A child switches a small toy on and off with this piece, low on its chest. It links the fingertip to a bought slide switch inside.

Take the centre of the switch's underside as datum, z up, x rearward. The switch's lever hangs down from there: 1.5 mm square, 3 mm long, moving 1 mm each way along y. The body shell has a floor 1.2 mm below the switch, in a pocket 4.5 mm along x and 8.8 mm along y. A window through that floor measures 4.4 mm along x and 5.8 mm along y. The chest's skin crosses the lever's line about 6.3 mm below the datum and rises towards the front at about 40°.

The piece goes in from above before the switch, and must not fall out. The switch's own stops, not the shell, should end the travel. 200,000 a year.

The piece is a stem through the window with a flange above the floor, moulded in black ABS so that it shows against the body.

The stem is 4.2 × 3.4 mm. That leaves 0.1 mm each side along x, and 0.2 mm beyond the switch's travel at each end, so the switch stops first. It tapers slightly downwards for the mould. Its face is cut at 41° to follow the chest, stands about half a millimetre proud for the finger, and has rounded edges.

The flange is 1 mm thick in the 1.2 mm gap. Its 6.4 mm length is the most the pocket allows with travel and 0.2 mm to spare. At either end of the travel it still overlaps the window by 1.3 mm on one side. On the other side a gap of 0.7 mm opens, which I accept, because the lever also holds the slider upright in its 1.6 mm square socket.

CAD program (CadQuery, mm):

```python
"""Switch slider, at mid-travel; z = 0 lies 3.2 mm above the switch's underside."""

import cadquery as cq

PIN_DRAFT = 0.7
GAP = 0.1  # round a piece that is let into another
REACH = 40  # a cut that runs right through
SWITCH_Z = -3.2
LEVER = 1.5
LEVER_LONG = 3.0
SLIDER_SIZE, SLIDER_FLANGE_WIDE, SLIDER_FLANGE, SLIDER_FACE_Z, SLIDER_LEAN = (4.2, 3.4), 6.4, 1.0, -10.0, 41

top = SWITCH_Z - GAP

below_face = (
    cq.Workplane("XY", origin=(0, 0, SLIDER_FACE_Z))
    .transformed(rotate=(0, SLIDER_LEAN, 0))
    .rect(REACH, REACH)
    .extrude(-REACH)
)

slider = (
    cq.Workplane(cq.Plane((0, 0, top - SLIDER_FLANGE), (1, 0, 0), (0, 0, -1)))
    .rect(*SLIDER_SIZE)
    .extrude(10, taper=PIN_DRAFT)
    .cut(below_face)
    .faces("<Z")
    .edges()
    .fillet(0.5)
)

flange = cq.Workplane("XY", origin=(0, 0, top - SLIDER_FLANGE)).box(
    SLIDER_SIZE[0], SLIDER_FLANGE_WIDE, SLIDER_FLANGE, centered=(True, True, False)
)

# socket for the switch's lever
socket = cq.Workplane("XY", origin=(0, 0, top - LEVER_LONG - 1)).box(
    LEVER + GAP, LEVER + GAP, LEVER_LONG + 1, centered=(True, True, False)
)

result = slider.union(flange).cut(socket)
```
